In a screwdriving drive, an air cylinder's rod that does not turn pushes a shaft turning at 740 rpm with 320 N and pulls it back with 276 N; this part joins them. Take the shaft's end face as zero, rearward positive. The shaft's tail has a 10.46 mm pilot to 2.5 mm, then an M10x1 thread to 11 mm. The rod ends in a 6 mm pin, 8.9 mm long, which carries a 6 × 12 × 4.5 thrust ball bearing at its shoulder and, on its end, an 8 × 1 washer under an M3 screw with a 3 mm head. At full stroke all this lies in a hardened sleeve, 16.0 mm in bore as far as 15.8 mm and 16.25 mm beyond, which must steady the shaft's tail while air passes. 300 a year.

The body turns on a steel pin and slides in a hardened bore, so phosphor bronze serves for both. It is turned from bar with land, pilot bore and thread in one chucking, which keeps the tail true to the sleeve.

The front takes the shaft's pilot and thread. A 4 mm lip with a 6 mm bore follows at 16 mm. The bearing sits behind it in a 12.1 mm recess and takes the push; the washer in front takes the pull, at 276 / 22 = 12.5 MPa if the shaft jams. The pin leaves 0.4 mm of float. The 8 mm washer passes through the 9 mm thread core, and 5 mm of room holds it and the screw head.

Most of the outside is 15.7 mm. Only the last 4 mm, from 20 to 24 mm, are 16.2 mm, so this land stays in the ground bore. Two flats, 14 mm across, take a spanner and let air past the land.

The part in CadQuery (millimetres):

```python
"""Swivel body."""

import cadquery as cq

EDGE = 0.5  # edge break and lead-in
ROOT = 0.4  # radius in a turned shoulder
FINE = 1  # pitch of the thread that takes the shaft's tail
SPLINE_D = 15.7
SLEEVE_BORE = 16.25
TAIL_PILOT_D = 10.5
TAIL_PILOT = 2.5
PIN_D = 6
THRUST_D = 12
THRUST_SEAT = 4
SWIVEL_LIP, SWIVEL_ROOM, SWIVEL_THREAD, SWIVEL_GRIP = 4, 5, 10, 11
SWIVEL_D, SWIVEL_LAND = SLEEVE_BORE - 0.05, 4  # at full stroke the land stays clear of the step that ends the sleeve's ground bore
SWIVEL_FLATS, SWIVEL_FLAT_LENGTH = 14, 12  # they take a spanner, and let the air past the land
SWIVEL_LENGTH = SWIVEL_LIP + SWIVEL_ROOM + SWIVEL_GRIP

SWIVEL_END, SWIVEL_TAPPED = SWIVEL_LENGTH + THRUST_SEAT, SWIVEL_GRIP + 2 * FINE
SEAT_R = (THRUST_D + 0.1) / 2

body = (
    cq.Workplane("XZ")
    .moveTo(TAIL_PILOT_D / 2 + ROOT, 0)
    .lineTo(SPLINE_D / 2 - 0.3, 0)
    .lineTo(SPLINE_D / 2, 0.3)
    .lineTo(SPLINE_D / 2, SWIVEL_END - SWIVEL_LAND - 1.5)
    .lineTo(SWIVEL_D / 2, SWIVEL_END - SWIVEL_LAND)
    .lineTo(SWIVEL_D / 2, SWIVEL_END - EDGE)
    .lineTo(SWIVEL_D / 2 - EDGE, SWIVEL_END)
    .lineTo(SEAT_R + 0.3, SWIVEL_END)
    .lineTo(SEAT_R, SWIVEL_END - 0.3)
    .lineTo(SEAT_R, SWIVEL_LENGTH + ROOT / 2)
    .tangentArcPoint((SEAT_R - ROOT / 2, SWIVEL_LENGTH), relative=False)
    .lineTo(PIN_D / 2 + 0.3, SWIVEL_LENGTH)
    .lineTo(PIN_D / 2, SWIVEL_LENGTH - 0.3)
    .lineTo(PIN_D / 2, SWIVEL_LENGTH - SWIVEL_LIP)
    .lineTo((SWIVEL_THREAD - FINE) / 2, SWIVEL_LENGTH - SWIVEL_LIP)
    .lineTo((SWIVEL_THREAD - FINE) / 2, TAIL_PILOT + 1.25)
    .lineTo(TAIL_PILOT_D / 2, TAIL_PILOT + 0.5)
    .lineTo(TAIL_PILOT_D / 2, ROOT)
    .close()
    .revolve(360, (0, 0, 0), (0, 1, 0))
)

thread = cq.Workplane("XY").circle(SWIVEL_THREAD / 2).extrude(SWIVEL_TAPPED)

# what is milled away for two spanner flats, square to y
flats = (
    cq.Workplane("XY")
    .workplane(offset=SWIVEL_END - SWIVEL_FLAT_LENGTH)
    .pushPoints([(0, SWIVEL_FLATS), (0, -SWIVEL_FLATS)])
    .rect(2 * SWIVEL_FLATS, SWIVEL_FLATS)
    .extrude(SWIVEL_FLAT_LENGTH)
)

result = body.cut(thread).cut(flats)
```
